Each vacuum nozzle has two wheels whose axle screws should be hidden, which makes 600,000 caps a year.

Measure depth from the wheel's outer face. The PP wheel has a recess 1.6 mm deep, with the outline of six overlapping circles, 28.4 mm across, centred 8 mm from the axis. Below it is a round bore of 36.6 mm, with a groove 0.5 mm deep whose widest point is 4.2 mm down. The groove begins 3.6 mm down, and below its widest point the bore narrows only slowly, to 36.9 mm at its floor, 13.2 mm down. The screw head, 6.6 mm across, comes up to 1.1 mm below the face, and turns slowly against the cap if they touch, so keep them apart. The cap may stand up to 2 mm proud. It bears no load, but must stay on when the wheel hits a skirting board, and go on by a push of the thumb.

With no load to carry, the cap only has to snap in and stay. PP suits that: it is cheap and stands the stretch of a snap bead.

The outline follows the recess with 0.2 mm of play, and its six lobes keep the cap from turning in the wheel. The top is a shallow dome, 1 mm proud of the face. The underside is raised by 1 mm in the middle, which leaves 0.5 mm over the screw head.

A round skirt, 36.4 mm across and 1.2 mm thick at its root, reaches 5 mm into the bore, with 0.1 mm of play all round. Four tongues of the skirt, each freed by a slot on either side up to the cap's underside, carry the bead. It stands out 0.4 mm beyond the bore and sits in the groove, and a ramp below it spreads the effort.

With the bead on a closed skirt, the cap wouldn't go on by thumb. Such a ring, 1.3 mm thick and about 6.7 mm² in section, has to shrink by 0.4 / 18.3 = 2.2%, and with PP at 1000 MPa the squeeze takes 2π x 1000 x 6.7 x 0.022 = 930 N round the bead. On the 18° ramp, with friction of 0.3, that is a push of 0.7 x 930 = 650 N, where a thumb gives about 100 N. The tongues are 6 mm wide and 0.6 mm thick, and bend over the 2.7 mm between the cap's underside and the bead. They press outward with 4 x 1000 x 6 x 0.6³ x 0.4 / (4 x 2.7³) = 26 N in all, so the cap goes in with about 18 N and holds against about 30 N, some thousand times its weight. Their strain is 1.5 x 0.6 x 0.4 / 2.7² = 4.9%, which PP stands.

The cap is injection moulded, with two jaws that form the neck behind the bead. Two of the tongues face the jaws and two lie on their parting, so that the jaws draw clear of the bead's ends. The cap is fed on the end of the skirt, between two tongues, so no gate mark shows.

The model, in FreeCAD:

```python
"""Hub cap.

z runs outward along the wheel's axis, and the wheel's outer face lies at z = 55.
"""

from math import asin, cos, pi, sin, sqrt

import FreeCAD as App
import Part
from FreeCAD import Vector

WALL = 2
WHEEL_OUT = 55
CAP_R = 18.3
CAP_T = 1.6
BEAD = 0.4
TONGUE_W, SLOT = 6, 1
LOBES, LOBE_AT, LOBE_R, CAP_DOME = 6, 8, 14, 1

ORIGIN, AXIS = Vector(0, 0, 0), Vector(0, 0, 1)


def polar(r, angle, z):
    return Vector(r * cos(angle), r * sin(angle), z)


back, rim = WHEEL_OUT - CAP_T, LOBE_AT + LOBE_R + 0.5
top, edge = WHEEL_OUT + CAP_DOME, WHEEL_OUT - 0.2

# the dome is level at the axis and falls to the edge at the rim
dome_r = (rim**2 + (top - edge) ** 2) / (2 * (top - edge))
half = asin(rim / dome_r) / 2

# the lobes meet in valleys halfway between their tips
step = pi / LOBES
valley = LOBE_AT * cos(step) + sqrt(LOBE_R**2 - (LOBE_AT * sin(step)) ** 2)

outline = []
for i in range(LOBES):
    arc = Part.Arc(
        polar(valley, (2 * i - 1) * step, back - 1),
        polar(LOBE_AT + LOBE_R, 2 * i * step, back - 1),
        polar(valley, (2 * i + 1) * step, back - 1),
    )
    outline.append(arc.toShape())
lobes = Part.Face(Part.Wire(outline)).extrude(Vector(0, 0, CAP_T + CAP_DOME + 2))

dome = Part.Arc(
    Vector(0, 0, top),
    Vector(dome_r * sin(half), 0, top - dome_r * (1 - cos(half))),
    Vector(rim, 0, edge),
).toShape()
underside = Part.makePolygon([
    Vector(rim, 0, edge),
    Vector(rim, 0, back),
    Vector(CAP_R - WALL, 0, back),
    Vector(6, 0, back + CAP_DOME),
    Vector(0, 0, back + CAP_DOME),
    Vector(0, 0, top),
])
profile = Part.Face(Part.Wire([dome] + underside.Edges))
cap = profile.revolve(ORIGIN, AXIS, 360).common(lobes)

# sections (r, z), set off from the wheel's bore and the cap's underside
skirt = [(-1.3, 0), (-1.2, -5), (-0.2, -5), (-0.1, 0)]
tongue = [(-0.7, 0), (-0.65, -5), (-0.2, -5), (BEAD, -3.2), (BEAD, -2.7), (-0.1, -1.95), (-0.1, 0)]  # with a snap bead


def ring(section):
    points = [Vector(CAP_R + r, 0, back + z) for r, z in section]
    return Part.Face(Part.makePolygon(points + points[:1])).revolve(ORIGIN, AXIS, 360)


def cross(width):
    """Two crossed bars, which mark out the four tongues."""
    bar = Part.makeBox(3 * CAP_R, width, 12, Vector(-1.5 * CAP_R, -width / 2, back - 6))
    return bar.fuse(bar.rotated(ORIGIN, AXIS, 90)).removeSplitter()


# the slots free the tongues up to the cap's underside
cap = cap.fuse(ring(skirt).cut(cross(TONGUE_W + 2 * SLOT)))
cap = cap.fuse(ring(tongue).common(cross(TONGUE_W)))

result = cap.removeSplitter()
Part.show(result)
```
